A control enclosure under a moving platform needs a removable top. The box is 596 mm wide and 650 mm long. Positions are from its middle, y to the front.

- The tops of all four walls are level. The side walls have inward ledges with M4 nuts at x = ±279 and y = 0 and ±300.
- An angle lies under the rear edge and stiffens it. It has M4 nuts at (−80, −300), (−15, −300) and (165, −270), for screws from above.
- Four leads rise to the platform through M16 glands at y = 40, x = ±20 and ±60. They hang in free loops, so they pull only by their weight.
- An emergency stop button at (240, 255) needs a 22.3 mm hole in a panel of 1 to 6 mm.
- It must be earthed by a lead of its own.
- Three are made a year.

With every edge resting on a wall and the rear edge stiffened from below, the lid needs no folds of its own. It is a flat sheet of 2 mm DC01, 596 × 650 mm with 5 mm corners, cut by laser in one operation.

Two millimetres fall within the button's range of 1 to 6 mm. The button lies 39 mm from the line of side screws, so a hard push goes almost straight into the wall. The leads put little more than their weight on the middle.

Nine 4.5 mm holes take the M4 screws, six for the ledges and three for the angle. A 5 mm hole at (−230, 30) takes a pressed-in earth stud, and the powder coat is masked round it.

The four gland holes are cut at 16.5 mm. A 16 mm hole would leave an M16 thread no play, and the powder coat takes another 0.1 mm or more off it, so the glands would not go in.

The part in build123d (millimetres):

```python
"""Enclosure lid. Its underside lies on z = 0, and the origin is 30 in front of the box's middle."""

from build123d import *

CLEAR = {3: 3.4, 4: 4.5, 5: 5.5, 6: 6.6, 8: 9, 10: 11, 12: 13.5}  # clearance holes
SIDES = (1, -1)
SHEET = 2
BOX_W = 596
BOX_D = 650
BOX_Y = -30
BOX_LEDGE = 26
GLAND_HOLE = 16.5  # M16 with play, under the powder coat too
LID_GLANDS = [(x, 10) for x in (-60, -20, 20, 60)]
STIFFENER_SCREWS = [(-80, -330), (-15, -330), (165, -300)]
BUTTON_HOLE = 22.3
LID_BUTTON = (240, 225)
LID_EARTH = (-230, 0)
BOX_SIDE_X = BOX_W / 2 - 1.5 * SHEET
LID_SCREWS = [(side * (BOX_SIDE_X - BOX_LEDGE + 10), BOX_Y + k * (BOX_D / 2 - 25)) for side in SIDES for k in (-1, 0, 1)]


def cut_holes(plane, *holes):
    """Round cutters (u, v, diameter), to be extruded through a panel."""
    with BuildSketch(plane) as cutters:
        for u, v, d in holes:
            with Locations((u, v)):
                Circle(d / 2)
    return cutters.sketch


def sized(places, d):
    return [(*place, d) for place in places]


def panel(width, length, thickness, holes=(), radius=3, at=(0, 0)):
    with BuildPart() as plate:
        with BuildSketch():
            with Locations(at):
                RectangleRounded(width, length, radius) if radius else Rectangle(width, length)
        extrude(amount=thickness)
        if holes:
            extrude(cut_holes(Plane.XY, *holes), thickness, mode=Mode.SUBTRACT)
    return plate.part


holes = [*sized(LID_SCREWS + STIFFENER_SCREWS, CLEAR[4]), *sized(LID_GLANDS, GLAND_HOLE), (*LID_BUTTON, BUTTON_HOLE), (*LID_EARTH, 5)]

result = panel(BOX_W, BOX_D, SHEET, holes, 5, (0, BOX_Y))
```
